Suction pads on a panel lifter need to give a little in height, so each hangs on a sliding stud. We use 600 studs a year.

Heights from the stud's foot:
- The foot sits on a ball joint with an M8 stud, 10 mm long, pointing up.
- A fixed guide with a 12 mm bore reaches from 41 to 87 mm when the pad hangs freely.
- A spring, 18 mm inside, surrounds the stud between foot and guide.
- The pad may rise 20 mm and must then stop solid.
- At the top, an M8 lock nut on a 2 mm washer of 24 mm hangs the stud on the guide. It must be possible to tighten the nut without jamming the slide.
- Pull: up to 590 N.

Three diameters on one axis do all the work, so this is a plain turned part, in mild steel.

The lower 21 mm is a collar of 16 mm. Its top meets the guide after 20 mm of rise and is the stop. It fits inside the spring with a millimetre all round, and it gives the joint's thread enough meat: an M8 hole 13 mm deep stays wholly within the collar, where the thinner shank would leave only 2 mm of wall.

Above it the shank is 11.9 mm and slides in the guide with 0.1 of play. It ends in a shoulder at 87 mm, level with the guide's top. The washer is tightened against this shoulder, so the nut can't pinch the guide.

The last 13 mm is threaded M8. At 590 N its core sees about 18 MPa.

The part in build123d (millimetres):

```python
"""Pad stud."""

from build123d import *

PAD_JOINT_STUD = 10
GUIDE_L = 46
STUD_D, STUD_COLLAR, PAD_FLOAT = 12, 16, 20
PAD_SPRING_L = 41
LOW = (Align.CENTER, Align.CENTER, Align.MIN)


def turned(*profile):
    """A solid of revolution about z from its (r, z) corners."""
    with BuildPart() as part:
        with BuildSketch(Plane.XZ):
            Polygon(*profile, align=None)
        revolve(axis=Axis.Z)
    return part.part


STUD_SHOULDER = PAD_SPRING_L + GUIDE_L
STUD_TOP = STUD_SHOULDER + 13


def pad_stud_blank():
    r, collar = STUD_D / 2 - 0.05, PAD_SPRING_L - PAD_FLOAT
    return turned((0, 0), (STUD_COLLAR / 2 - 0.5, 0), (STUD_COLLAR / 2, 0.5), (STUD_COLLAR / 2, collar), (r, collar), (r, STUD_SHOULDER),
                  (4, STUD_SHOULDER), (4, STUD_TOP - 0.5), (3.5, STUD_TOP), (0, STUD_TOP))


with BuildPart() as part:
    add(pad_stud_blank())
    Cylinder(4, PAD_JOINT_STUD + 3, align=LOW, mode=Mode.SUBTRACT)  # M8 for the ball joint

result = part.part
```
